Four of these hold a mower's floating shell on its suspension, 40,000 a year in all. Each sits in a hollow plastic boss under the shell and takes a 10 mm ball on a 7 mm neck from below.

With the ball's centre as datum, the boss ends 3 mm below it. There its bore is 15 mm wide, narrowing upward at 0.7° a side, and its outside is 19.4 mm. The ball must swivel as the shell slides by up to 8.5 mm, without rattling while the mower drives. Normal load is about 5 N, downward from the shell.

Assembly pushes the whole shell down over all four balls at once, by hand, without seeing them. Service pulls it off again. The joint lives outdoors, in sun-warmed air, damp and dust, and gets no grease.

Snapping, sealing out rattle and gripping a plain bore can all be left to the material if it is rubber. EPDM stands weather and ozone well, and one compression mould with a straight pull makes the piece.

The ball's seat is a 10 mm hollow with a 9 mm mouth, so a lip of 0.5 mm all round holds the ball but lets go to a firm pull. Below the lip the mouth flares to 11.2 mm, which guides a ball that can't be seen.

Outside, the body is 15.2 mm at the boss's end, 0.1 mm a side over the bore, and stays in by squeeze. Its top is tapered, so that it starts easily. A flange 19.2 mm wide and 2 mm thick bears against the boss's end, so that the push of the ball can't drive the socket up the bore.

There are 2 mm of rubber over the ball and 2.5 mm beside it, enough to damp the drive's vibration.

The part in build123d (millimetres):

```python
"""Ball socket. z = 0 is the ball's centre."""

from build123d import *

BALL_Z, BALL_D = 214, 10
SOCKET_D, SOCKET_Z, SOCKET_MOUTH = 15, 211, 9


def profile(*points):
    """A closed half section, as (radius, height), to revolve about z."""
    return Face(Wire.make_polygon([(r, 0, z) for r, z in points]))


seat, r = SOCKET_Z - BALL_Z, SOCKET_D / 2 + 0.1
with BuildPart() as socket:
    revolve(profile((5.6, seat - 2), (r + 2, seat - 2), (r + 2, seat), (r, seat), (r - 0.15, 6.2), (r - 1, 7), (0, 7), (0, 0), (SOCKET_MOUTH / 2, 0), (SOCKET_MOUTH / 2, seat)))
    Sphere(BALL_D / 2, mode=Mode.SUBTRACT)

result = socket.part
```
